Two over-centre latches hold the motor head on a vacuum cleaner's tank. This link joins each latch to its seat on the tank. Positions are (distance from the tank's axis, height), latch shut.

- Seat pin, 3 mm, with a 3.2 mm knurl 3 mm long under its head, at (159.5, 308). It turns in the seat's lugs, 59 mm over their outer faces, and must be fast in the link.
- Latch pin, 3 mm, at (156.5, 286.5). It is fast in the latch and turns in the link. The latch's cheeks stand 68.3 mm apart.
- Shut, the link rests on a 7.3 mm boss of the seat, its face at 163.2, centred at height 298.
- Open, it stops after 80° on the seat's base, a cylinder of radius 152.5.
- The latch's back, its inner face a cylinder of radius 169 about the tank's axis, closes over it.
- Load: 225 N between the pins.
- Quantity: 120,000 a year.

The link is pushed along its length by 225 N, shared by two arms that straddle the seat. It is injection moulded in PA6, tough enough for a knurled pin to bite into. Each arm is about 3.4 mm thick at the seat pin, so the pin presses with 113/(3 x 3.4) = 11 MPa.

Over its arms the link is 67 mm wide, which leaves play between the latch's cheeks. The seat pin's holes are 3.1 mm, tight for the knurl; the latch pin's are 3.25 mm, so that it turns.

A 2.1 mm web joins the arms at their lower end. Its inner face lies at 163.2 and lands on the boss when the link is shut. The latch pin then stands 3 mm nearer the tank than the seat pin, so the latch's pull presses the web onto the boss.

Above the seat pin the arms run on as tails, cut to land flat on the seat's base at 80°. Two slides form the pin holes.

The part in CadQuery (millimetres):

```python
"""Latch link. Its web rests on the seat when shut, just past centre; the tails of its arms land flat on the seat when open"""

import math
import cadquery as cq

WALL = 2.5
DRAFT = 0.7
TIGHT = 3.1
LOOSE = 3.25
TANK_R = 150
LATCH_PIN = (156.5, 286.5)
LINK_PIN, SEAT_SCREWS, SEAT_TOP, SEAT_HALF, LINK_WEB = (159.5, 308), (298, 318), 163.2, 29.5, 2.1
LINK_SWING = 80
LINK_HALF = 33.5


def tan(angle):
    return math.tan(math.radians(angle))


ACROSS = cq.Plane(origin=(0, 0, 0), xDir=(0, -1, 0), normal=(-1, 0, 0))  # its x runs out toward the near latch, its y up


def link_side():
    (y, z), low, back = LINK_PIN, LATCH_PIN[1] - 4.5, SEAT_TOP + LINK_WEB
    tail = z + (y - math.sqrt((TANK_R + WALL) ** 2 - (SEAT_HALF + 0.65) ** 2)) / math.sin(math.radians(LINK_SWING))
    return [(152, low + 0.2), (back - 4, low), (back, low + 4), (back, z + 6), (y + 2.5, tail + 2.5 / tan(LINK_SWING)), (y, tail), (152, z - 8)]


link = (
    cq.Workplane("ZX", origin=(0, -SEAT_TOP - LINK_WEB, LINK_PIN[1]))
    .rect(60, 2 * LINK_HALF)
    .extrude(15, taper=DRAFT)
)
link = link.intersect(cq.Workplane(ACROSS).polyline(link_side()).close().extrude(40, both=True))
link = link.cut(
    cq.Workplane("ZX", origin=(0, -SEAT_TOP, LINK_PIN[1]))
    .rect(70, 2 * SEAT_HALF + 1)
    .extrude(12, taper=-DRAFT)
)
link = link.cut(
    cq.Workplane("XZ", origin=(0, -SEAT_TOP, SEAT_SCREWS[0] + 20))
    .rect(2 * SEAT_HALF + 1, 40)
    .extrude(5)
)
for at, d in ((LATCH_PIN, LOOSE), (LINK_PIN, TIGHT)):
    link = link.cut(cq.Workplane(ACROSS).moveTo(*at).circle(d / 2).extrude(40, both=True))

result = link
```
